Air at up to 0.6 MPa drives this part forward in a nipper's cylinder, and it carries a hardened steel cone that squeezes two blade tails. Measure from the cone's front mouth, rearward.
- Cylinder: 40 mm bore, anodised and greased; travel up to 32.8 mm, about two million strokes a year.
- Cone: 33.5 mm collar to 5 mm, then a 31.07 mm press seat to 11 mm, narrowing to 17.6 mm at 35.5 mm.
- Blade tails: reach 39 mm back at full travel, within 15 mm diameter there.
- Return spring: 33.9 mm inside and 38.5 mm outside; pushes rearward on a face at 18 mm.
- Seal: O-ring 35 × 2.5 mm.
- Cap: stops the piston at 35.7 mm on a ring from 30 to 40 mm diameter. Inside it is a hollow 29 mm wide and 9 mm deep.
- Keep the moving mass low.
- 1,000 a year.

Low moving mass and a greased sliding fit point to aluminium, since the steel cone takes the blade contact. The part is turned from 6061-T6 and anodised. Lands, seal groove and cone seat are cut in one chucking, so they run true to each other.

The lands are 39.88 mm in diameter and span 14 mm, with the seal between them. The groove floor is 35.6 mm, which leaves 2.2 mm for the 2.5 mm cord: a squeeze of 12%. The front land's face takes the spring, and the 33.5 mm skirt ahead of it guides the coils with 0.4 mm of play.

The inside is bored 31 mm to press onto the cone. Farther back it steps down to 21 mm and ends at 40 mm, 1 mm beyond the deepest reach of the tails. A 3 mm crown closes it. That end forms a 27 mm boss that nests in the cap's hollow, so room for the tails costs little cylinder length.

CAD program (CadQuery, mm):

```python
"""Piston."""

from math import cos, radians, sin, tan
import cadquery as cq

EDGE = 0.3  # edge break and small lead-in
LEAD = 0.5  # lead-in of bores and spigots
LENGTH = 129
CAP_L = 20
TIP_X = -9.5
SEAM_X = TIP_X + LENGTH - CAP_L
BORE_D = 40
SPIGOT_L = 10
CHAMBER_D = 29
OPEN_ANGLE = 7  # each half
TAIL_GAP = 2
TAIL_R = 6.7
CREST_X, CREST_R = 51.7, 16  # its long crest, which slides in the cone
MOUTH_D = 31
APPROACH_ANGLE, WEDGE_ANGLE = 20, 9.5  # a steep cone closes on the work, a shallow one cuts it
KNEE_X = 15
SKIRT_D, COLLAR_L = 33.5, 5  # guide of the return spring
WEDGE_SEAT_D = 31
PISTON_D = BORE_D - 0.12  # anodising takes 0.05 of the play
LAND_X, LAND_L, REAR_LAND_L = 18, 14, 3
REST_D = 37  # shoulder that comes to rest on the cap
CUP_X, NEST_X, NEST_D, CROWN_T = 32.5, 40, 21, 3  # room for the tails' ends, right to the floor of the bore
PISTON_CORD = 2.5
PISTON_GROOVE_D, PISTON_GROOVE_W = 35.6, 3.4  # stretches the ring 2 % and squeezes it 12 %
GROOVE_X = LAND_X + LAND_L - REAR_LAND_L - PISTON_GROOVE_W


def swung(x, y, angle):
    """A point of a closed tail, with its half opened by the angle."""
    a = radians(angle)
    return x * cos(a) - y * sin(a), x * sin(a) + y * cos(a)


def wedge_r(depth):
    """Radius of the hollow cone at a depth behind its mouth, without the blend at its knee."""
    steep = min(depth, KNEE_X)
    return MOUTH_D / 2 - steep * tan(radians(APPROACH_ANGLE)) - (depth - steep) * tan(radians(WEDGE_ANGLE))


def mouth_place(angle, cone_angle):
    """Where the cone's mouth stands when its part of that slope holds the tails open by the angle."""
    x, y = swung(CREST_X, TAIL_GAP + TAIL_R - CREST_R, angle)
    slope = radians(cone_angle)
    return x - KNEE_X - (wedge_r(KNEE_X) - y - CREST_R / cos(slope)) / tan(slope)


MOUTH_X = mouth_place(OPEN_ANGLE, APPROACH_ANGLE)
REST_X = SEAM_X - SPIGOT_L - MOUTH_X  # the piston's shoulder that comes to rest on the cap
CROWN_X = NEST_X + CROWN_T


def piston_outside():
    """The piston's outside from its open end back, without the seal groove, as (x, radius)."""
    skirt, land, land_end, rest, boss = SKIRT_D / 2, PISTON_D / 2, LAND_X + LAND_L, REST_D / 2, CHAMBER_D / 2 - 1
    return [
        (COLLAR_L, skirt - EDGE), (COLLAR_L + EDGE, skirt), (LAND_X, skirt),
        (LAND_X, land - LEAD), (LAND_X + LEAD, land), (land_end - LEAD, land), (land_end, land - LEAD),
        (land_end, rest), (REST_X - EDGE, rest), (REST_X, rest - EDGE),
        (REST_X, boss), (CROWN_X - EDGE, boss), (CROWN_X, boss - EDGE),
    ]


seat, nest = WEDGE_SEAT_D / 2, NEST_D / 2
groove = (
    cq.Workplane("XY")
    .moveTo(GROOVE_X, PISTON_GROOVE_D / 2)
    .rect(PISTON_GROOVE_W, PISTON_CORD, centered=False)
    .revolve(360, (0, 0, 0), (1, 0, 0))
)
piston = (
    cq.Workplane("XY")
    .polyline([
        *piston_outside(), (CROWN_X, 0), (NEST_X, 0), (NEST_X, nest), (CUP_X, nest), (CUP_X, seat),
        (COLLAR_L + LEAD, seat), (COLLAR_L, seat + LEAD),
    ])
    .close()
    .revolve(360, (0, 0, 0), (1, 0, 0))
    .cut(groove)
)

result = piston
```
